- Ties the front of a removable plastic roof down to a metal ring inside a delivery robot, so that the roof squeezes its foam seal. One each side.
- Datum: screw axis, on the ring's upper face. The ring is 4 mm thick and has a 4.5 mm hole; an M4 x 10 screw comes from below.
- The roof is 3 mm ABS. Its underside is 76 mm above the datum and nearly level there. Nothing may show on its outside.
- On the way up, a sill 43 to 46 mm above the datum has its edge 9 mm in front of the axis.
- A moving hinge plate passes 9 mm outboard of the axis.
- A hinge shaft, 16 mm thick, crosses 84 mm behind the axis.
- Pull along the axis: about 40 N, for years, in summer heat.
- Needed: 600 a year.

The pull is small, but it has to enter a 3 mm roof without a mark outside. So the post is bonded on, and it's ABS like the roof: both grow alike in the heat and take the same adhesive.

I rout it from 10 mm sheet; a laser would melt and char ABS this thick, and the fumes are poisonous. The leg is 14 mm deep, which keeps its front 2 mm clear of the sill's edge. Above the sill it spreads rearward into a head 45 mm long, whose top follows the roof with 0.2 mm left for glue at mid-width. The top is square across and the roof falls slightly outboard, so the gap runs from 0.06 mm on that side to 0.38 mm on the other. That gives 45 x 10 = 450 mm² of bond, a mean of 0.09 MPa at 40 N. The screw pulls 15.5 mm in front of the bond's middle, which brings the front edge to 0.27 MPa; that's still little for a structural adhesive on ABS. The head tapers to 6 mm at its tip and joins the leg in a 10 mm radius. At 10 mm wide the post passes the hinge plate with 4 mm to spare.

A hole 5.6 mm wide and 12 mm deep in the foot takes a threaded insert, since the screw must come out for service and bare plastic threads would wear. A common M4 insert 8 mm long wants that width; a 5 mm hole would be 0.6 mm too narrow. 2.2 mm of wall is left on each side.

The model, in CadQuery:

```python
"""Front deck post. Bonded under the roof (the front deck) and screwed to the ring from below, it draws the roof's front down on its seal.
Drawn on its side: x runs rearward, y up and z through the thickness. The brief's datum lies at x -287, y 614, z 5"""

import math
import cadquery as cq

BAND_Z = 617
SILL_Z = 660
TOP_Z = 696
WALL = 3
TOP_X = -200
TOP_R = 6000
GLUE_LINE = 0.2
RING_TOP = BAND_Z - WALL
RIB_T = 10
INSERT_HOLE = (5.6, 12)  # width and depth, for a common M4 insert 8 long
DECK_POST_X, DECK_POST_Y, DECK_POST_W, DECK_POST_HEAD, DECK_POST_TIP = -287, 165, 14, 45, 6


def ceiling(x, y):
    """Height of the roof's underside, less the glue line; here x runs rearward and y sideways from the robot's middle."""
    return TOP_Z - TOP_R + math.sqrt((TOP_R - WALL - GLUE_LINE) ** 2 - (x - TOP_X) ** 2 - y ** 2)


front = DECK_POST_X - DECK_POST_W / 2
back, tip = front + DECK_POST_W, front + DECK_POST_HEAD
front_top, tip_top = (ceiling(x, DECK_POST_Y) for x in (front, tip))
post = (
    cq.Workplane("XY")
    .polyline([(front, RING_TOP), (back, RING_TOP), (back, SILL_Z), (tip, tip_top - DECK_POST_TIP), (tip, tip_top), (front, front_top)])
    .close()
    .extrude(RIB_T)
    .edges(cq.selectors.NearestToPointSelector((back, SILL_Z, RIB_T / 2)))
    .fillet(RIB_T)
)
insert_hole = (
    cq.Workplane("ZX", origin=(DECK_POST_X, RING_TOP, RIB_T / 2))
    .circle(INSERT_HOLE[0] / 2)
    .extrude(INSERT_HOLE[1])
)

result = post.cut(insert_hole)
```
